Each load wheel of a stacker runs on two sealed ball bearings, 45 x 85 x 19 mm, on a fixed axle with a 45 mm journal. Measured outward from the wheel's middle, the inner bearing starts at -33 mm and the outer one at 5 mm. A shaft nut, M35 x 1.5, clamps both inner rings against a shoulder on the axle.

We need the piece that keeps the inner rings apart under that clamping force. The inner rings' faces are 57 mm over; beyond that come the seals, which must not be touched. The wheel carries 16 kN, but none of it passes through this piece. It sits inside the hub, in the dry. 300 a year.

The gap between the bearings is 5 + 33 - 19 = 19 mm, and that is the length. It has to be right at both ends, because the nut pulls the rings up to it, so the piece is turned from S355 tube, parted off, and its second end faced to length.

The 45.3 mm bore slides over the journal without locating on it. The 55 mm outside stays 1 mm inside the edge of the inner rings and so clear of the seals.

With 0.5 mm chamfers the end faces keep about 600 mm², which yields only above 200 kN. The nut comes nowhere near that, so plain structural steel will do and no hardening is needed.

The part in CadQuery (millimetres):

```python
"""Wheel spacer. Z points outward; z = 0 is the end at the inner bearing, 14 mm inward from the wheel's middle."""

import cadquery as cq

WHEEL_BEARING = (45, 85, 19)  # 6209
WHEEL_SEATS = (-33, 5)  # where each bearing starts, outward from the wheel's middle

bore, length = WHEEL_BEARING[0] + 0.3, WHEEL_SEATS[1] - WHEEL_SEATS[0] - WHEEL_BEARING[2]
spacer = (
    cq.Workplane("XY")
    .circle(55 / 2)
    .circle(bore / 2)
    .extrude(length)
    .edges("%CIRCLE")
    .chamfer(0.5)
)

result = spacer
```
